The first gear of the drive sits on the motor's 2.30 mm round shaft, which is ground and has no flat. It meshes with a zinc wheel of 46 teeth, module 0.6, 20 degrees, shift -0.3, at 16.8 mm between centres.

Taking the inner plate's gear side as zero, the motor's boss ends at 1.4 mm, its shaft at 13.8 mm, and the wheel's teeth lie from 8.0 to 12.5 mm. Motor and pinion go in together through a 10.1 mm hole in that plate.

It turns at 13,000 rpm both ways, greased, and passes 0.052 Nm at stall. 40,000 a year.

Centre distance leaves ten teeth here: 2 × 16.8 / 0.6 - 46. Each of them works 4.6 times as often as a tooth of the wheel, so the pinion is steel, a free-cutting grade that turns and hobs well.

Ten teeth would be badly undercut. A shift of +0.3, matching the wheel's -0.3, removes most of that and leaves 1.3 mm of steel between root and bore. The 7.6 mm tip diameter passes the plate's hole.

There is no flat to drive on, so the bore is 2.28 mm and grips by 0.02 mm. The pinion is 7.5 mm long, from 5 to 12.5 mm. The outer 4.5 mm covers the wheel, and the other 3 mm adds grip. A 0.3 mm chamfer starts it on the shaft. The toothing runs the full length, so the hob passes straight through.

The model, in build123d:

```python
"""Pinion. Its chamfered end, toward the motor, is at z = 0, which lies 5 mm out from the inner plate's gear side."""

import math
from build123d import *

LEAD = 0.3  # lead-in chamfer
MODULE = 0.6
PRESSURE_ANGLE = 20
THINNING = 0.07  # each toothing's half of the backlash, at the middle of its face
ROOT_R = 0.38 * MODULE  # ISO 53 basic rack
SHIFT = 0.3
PINION = (10, SHIFT)
MOTOR_SHAFT_D = 2.3
PINION_L = 7.5
PINION_GRIP = 0.02
PINION_BORE = MOTOR_SHAFT_D - PINION_GRIP


def polar(radius, angle, about=(0, 0)):
    return about[0] + radius * math.cos(math.radians(angle)), about[1] + radius * math.sin(math.radians(angle))


def tip_radius(toothing):
    return MODULE * (toothing[0] / 2 + 1 + toothing[1])


def root_radius(toothing):
    return MODULE * (toothing[0] / 2 - 1.25 + toothing[1])


def gear_outline(toothing, inset=0.0):
    """Involute teeth with rounded roots, the first on +x, drawn in all round by inset."""
    teeth, shift = toothing
    pressure = math.radians(PRESSURE_ANGLE)
    pitch_r = MODULE * teeth / 2
    base_r = pitch_r * math.cos(pressure)
    thickness = MODULE * (math.pi / 2 + 2 * shift * math.tan(pressure)) - THINNING
    # The centre of the rack's tip radius: so deep under the pitch line, so far beside the middle of the gap
    deep = pitch_r - root_radius(toothing) - ROOT_R
    aside = (math.pi * MODULE - thickness) / 2 - deep * math.tan(pressure) - ROOT_R / math.cos(pressure)

    def on_root(lean):
        roll = deep * math.tan(lean)
        x, y = roll + (ROOT_R + inset) * math.sin(lean), pitch_r - deep - (ROOT_R + inset) * math.cos(lean)
        return math.hypot(x, y), 180 / teeth - math.degrees(math.atan2(x, y) - (roll - aside) / pitch_r)

    def on_flank(r):
        roll = math.acos(base_r / r)
        return r, math.degrees(thickness / 2 / pitch_r + math.tan(pressure) - pressure - math.tan(roll) + roll - inset / base_r)

    half = [on_root(0), on_root(math.pi / 4), on_root(math.pi / 2 - pressure), on_flank(pitch_r + shift * MODULE), on_flank(tip_radius(toothing) - inset)]
    edges = []
    for k in range(teeth):
        rising, falling, following = ([polar(r, 360 * tooth / teeth + way * angle) for r, angle in half] for tooth, way in ((k, -1), (k, 1), (k + 1, -1)))
        falling.reverse()
        edges += [
            Edge.make_three_point_arc(*rising[:3]),
            Edge.make_three_point_arc(*rising[2:]),
            Edge.make_line(rising[-1], falling[0]),
            Edge.make_three_point_arc(*falling[:3]),
            Edge.make_three_point_arc(*falling[2:]),
            Edge.make_line(falling[-1], following[0]),
        ]
    return Wire(edges)


with BuildPart() as pinion:
    with BuildSketch():
        add(Face(gear_outline(PINION)))
    extrude(amount=PINION_L)
    with Locations(Location((0, 0, 0), (180, 0, 0))):
        CounterSinkHole(PINION_BORE / 2, PINION_BORE / 2 + LEAD, counter_sink_angle=90)

result = pinion.part
```
